A micro servo is held by its two ears against a pillar in a toy-sized robot, and this part backs the ears so that the screws have something to pull on.

Datum is the ears' back face, on the centre of the case. The case is 23 x 12.2 mm and runs 16 mm back from the datum. The ears span 32.4 mm along the long side, with holes at ±14 mm. Two 2 mm tapping screws come through them and reach 5.7 mm past the datum.

The servo's lead leaves one short side near the back of the case, so the part has to go on from a long side. On that side a battery begins 11.5 mm from the case centre. Below, the floor is 18 mm from the centre.

A hand leaning on the robot pulls about 7 N on one screw. Indoors; 200 a year.

A closed ring could not pass the lead's exit easily, so the clamp is a C that slides on from the long side. Its opening is 23.6 mm long and leaves 0.3 mm to the case on the three sides that it encloses.

It is PLA, printed flat and solid, with both pilot holes upright. The 6.4 mm thickness takes all 5.7 mm of screw that comes past the ears. The 1.6 mm pilots let the 2 mm screws cut their own thread, and a small countersink starts them. The 7 N is shared by about two diameters of full thread.

The bar joining the two ends is 2.4 mm thick and reaches 8.8 mm from the case centre, so 2.7 mm remains to the battery. The clamp is 34 mm long and clears the floor by 1 mm. Its outer corners are chamfered 1 mm.

CAD program (build123d, mm):

```python
"""Servo clamp."""

from build123d import *

FIT = 0.2  # a side, between a print and what is pushed into it
ROOM = 0.3  # a side, round a bought unit that drops in
SERVO_L = 23
SERVO_W = 12.2
EAR_HOLES = 28
CLAMP_T, CLAMP_BAR, CLAMP_LAND, CLAMP_CORNER = 6.4, 2.4, 3, 1
PILOT_D = 1.6


def row(count, pitch):
    return [(k - (count - 1) / 2) * pitch for k in range(count)]


# A C round the servo's case, behind its ears; x is up in the robot, and the bar lies toward +y.
# The ears' back face, the brief's datum, lies on z = CLAMP_T; z = 0 is the clamp's far face
with BuildPart() as clamp:
    with BuildSketch() as outline:
        with Locations((0, -CLAMP_LAND)):
            Rectangle(EAR_HOLES + 2 * CLAMP_LAND, SERVO_W / 2 + ROOM + CLAMP_BAR + CLAMP_LAND, align=(Align.CENTER, Align.MIN))
        chamfer(outline.vertices(), CLAMP_CORNER)
        Rectangle(SERVO_L + 2 * ROOM, SERVO_W + 2 * ROOM, mode=Mode.SUBTRACT)
    extrude(amount=CLAMP_T)
    with Locations(*[(x, 0, CLAMP_T) for x in row(2, EAR_HOLES)]):
        CounterSinkHole(PILOT_D / 2, PILOT_D / 2 + FIT, counter_sink_angle=90)

result = clamp.part
```
